The post is the column of a rotating spice rack, between a bearing bush and the disc that carries the jars. Heights are from its foot.

- Bush: a 40 mm flange under the foot; a plug 35.75 mm across, narrowing 1° a side, 14.5 high; four ribs to 36.06 mm across, 29 high.
- The plug has two sprung barbs on ±y, 9.5 wide, 0.725 proud of the plug, with square undersides at height 12. Two keyways on ±x are 6.3 wide at the foot and flare upward. Slits 2 mm wide flank the barbs.
- A screw head inside reaches height 35.4.
- Disc: 2 mm thick at the centre, underside at height 96.4, with a 16.25 mm hexagonal hole.
- Knob: sits on the disc, with a socket of the same hexagon 12.8 deep. A 4.2 × 16 screw, head seated at height 114.7, must clamp knob and disc.
- Loads: 40 N up; 50 N down, 72 mm off the axis.
- 100,000 a year, pushed on blind by hand.

A hand on the disc bends the column with 50 × 72 = 3600 N mm. A tube 40 mm across with a 2 mm wall sees less than 3 MPa from that, even at its windows, so draft and assembly decide the rest. It is ABS on one long core, with 1° a side inside and out.

Two slides cut windows 12 mm wide and 4 mm high, with lower edges at 11.6, which gives the barbs 0.4 mm to snap in. Each key is a pair of ribs, 6 mm across at the foot and so too wide to drop into a 2 mm slit. The keys run the whole bore so that the core can draw.

The top is a shoulder with a hexagonal stud, 16 mm across flats and 14 mm high. It ends 0.8 mm short of the socket's roof, so the screw clamps the disc and not the stud. The stud is cored to a 1.6 mm wall around an 8.6 mm screw boss, which avoids a thick lump that would sink.

The part in CadQuery (millimetres):

```python
"""Post. A tube with two latch windows in its foot, two keys along its bore, and a hollow stud on its shoulder."""

from math import cos, radians, tan
import cadquery as cq

WALL, RIB = 2, 1.2  # of the stand
DRAFT, INNER_FILLET = 1, 0.5
LEAN, POST_LEAN = tan(radians(0.6)), tan(radians(DRAFT))  # draft of bores and ribs, and of the post
THRUST_Z = 11.5
SCREW_L = 16
PILOT_D = 3.4
BOSS_D = 8.6
BOSS_L = SCREW_L + 2
BUSH_WALL = 1.6
PLUG_SNAP_Z = 12
POST_R, POST_Z, SHOULDER_Z = 20, THRUST_Z + BUSH_WALL, 109.5
POST_H, POST_BORE = SHOULDER_Z - POST_Z, POST_R - WALL
POST_TOP_R = POST_R - POST_H * POST_LEAN
LATCH_W, LATCH_H, LATCH_Z = 12, 4, PLUG_SNAP_Z - 0.4  # two windows take the bush's barbs; pressed in, these free the post
KEY_W, KEY_H, KEY_RIB = 6, 1.3, 1  # two keys in the bore line the windows up with the barbs; each is a pair of ribs, too wide for a finger's slit
STUD_AF = 16
STUD_H = 14
STUD_WALL = 1.6
DISC_R = 85


def turned(*points):
    """A solid of revolution about z, from the corners (r, z) of its section."""
    return cq.Workplane("XZ").polyline(points).close().revolve(360, (0, 0, 0), (0, 1, 0))


def screw_boss(top):
    return turned((0, top), (BOSS_D / 2, top), (BOSS_D / 2 - BOSS_L * LEAN, top - BOSS_L), (0, top - BOSS_L))


def pilot_hole(top):
    r, depth = PILOT_D / 2, SCREW_L + 0.5
    return turned((0, top), (r + 0.4, top), (r, top - 0.6), (r - depth * LEAN, top - depth), (0, top - depth))


def hexagon(across_flats, z, height):
    return (
        cq.Workplane("XY", origin=(0, 0, z))
        .polygon(6, across_flats / cos(radians(30)))
        .extrude(height, taper=DRAFT)
    )


def rib(*points, root=RIB):
    """A radial rib along +x with the outline (r, z), thinner toward its lower edge."""
    top, bottom = max(z for _, z in points), min(z for _, z in points)
    edge = root / 2 - (top - bottom) * LEAN
    section = (
        cq.Workplane("YZ")
        .polyline([(-edge, bottom), (edge, bottom), (root / 2, top), (-root / 2, top)])
        .close()
        .extrude(DISC_R)
    )
    return cq.Workplane("XZ").polyline(points).close().extrude(root, both=True).intersect(section)


ceiling, crest = POST_H - WALL, POST_BORE - KEY_H
outside = [(POST_R, 0), (POST_TOP_R, POST_H), (0, POST_H)]
inside = [(POST_BORE, 0), (POST_TOP_R - WALL, ceiling), (0, ceiling)]
web = rib((crest, 0), *inside[:2], (crest - ceiling * LEAN, ceiling), root=KEY_RIB + 2 * ceiling * LEAN)
web_y = (KEY_W - KEY_RIB) / 2
key = web.translate((0, web_y, 0)).union(web.translate((0, -web_y, 0)))
windows = cq.Workplane("XY", origin=(0, 0, LATCH_Z)).box(
    LATCH_W, 2 * POST_R, LATCH_H, centered=(True, True, False)
)

post = (
    turned(*outside, *inside[::-1])
    .edges("%CIRCLE and (not <Z)")
    .fillet(INNER_FILLET)
    .union(key)
    .union(key.rotate((0, 0, 0), (0, 0, 1), 180))
    .union(hexagon(STUD_AF, POST_H, STUD_H))
    .cut(hexagon(STUD_AF - 2 * STUD_WALL, ceiling, STUD_H))
    .union(screw_boss(POST_H + STUD_H))
    .cut(pilot_hole(POST_H + STUD_H))
    .cut(windows)
)

result = post
```
